This part crosses the welded chassis of a low electric tug, closes the front of its battery bay and supports the deck plate at mid-width. From the floor plate's top face, on the centreline: the side walls' inner faces are at ±263.7 mm, and the deck plate's underside is at 201.5 mm. Each wall turns inward at the top as a flange that ends at ±236.5 mm, with its underside at 196.7 mm and a 4.8 mm inside bend. A battery pack of about 23 kg stands against the rear face, touching it over the lowest 24 mm. The pack's hold-down strap pushes a tongue forward through this part, 50 mm wide and between 172.5 and 175.2 mm high. Allow 230 N forward and 230 N upward for bumps. Forty a year, in dry, dusty halls.

I use one flat sheet, 527.4 × 201.5 mm, that fills the section from floor to deck and wall to wall. Its edges then locate the walls while the chassis is welded.

The pack pushes low down, next to the floor weld, so the sheet hardly bends. 3.42 mm S235 is enough, and it still takes a fillet weld against heavier plate. It is laser cut and coated with the chassis.

Both top corners are notched, 30 mm wide and 12 mm deep. That clears the flange's edge by 3 mm and also its inside bend, so the walls can close in from the sides.

The strap's tongue gets a 53 × 6 mm slot. It has only 0.4 mm above the tongue, so the strap soon bears when the batteries jump. Nearly 3 mm below lets it be hooked in at a slant. 26 mm of sheet remain over the slot.

CAD program (build123d, mm):

```python
"""Bulkhead. Its x runs across the tug from the centreline, its y is the height above the ground: the floor plate's top face is at y = 38.76. The rear face is on z = 0."""

from build123d import *

T16 = 1.52
T12 = 2.66
T10 = 3.42
PLATE = 4.76
TUG_HALF = 270
DECK_Z = 245
WALL_Y = TUG_HALF - T16
WALL_FLANGE = 32
FLOOR_Z = 34
FLOOR_TOP, UNDER_DECK = FLOOR_Z + PLATE, DECK_Z - PLATE
TUG_BATTERY = (195, 130, 165)
PAD_GAP = 6
TUG_BATTERY_Z = FLOOR_TOP + T16
STRAP_Z = TUG_BATTERY_Z + TUG_BATTERY[2] + PAD_GAP
STRAP_W = 50
SIDES = (-1, 1)

with BuildPart() as part:
    with BuildSketch():
        with Locations((0, FLOOR_TOP)):
            Rectangle(2 * (WALL_Y - PLATE), UNDER_DECK - FLOOR_TOP, align=(Align.CENTER, Align.MIN))
        with Locations(*[(side * WALL_Y, UNDER_DECK) for side in SIDES]):
            RectangleRounded(2 * WALL_FLANGE + 6, 24, 3, mode=Mode.SUBTRACT)
        with Locations((0, STRAP_Z + T12 + 0.4)):
            RectangleRounded(STRAP_W + 3, 6, 1, align=(Align.CENTER, Align.MAX), mode=Mode.SUBTRACT)
    extrude(amount=T10)

result = part.part
```
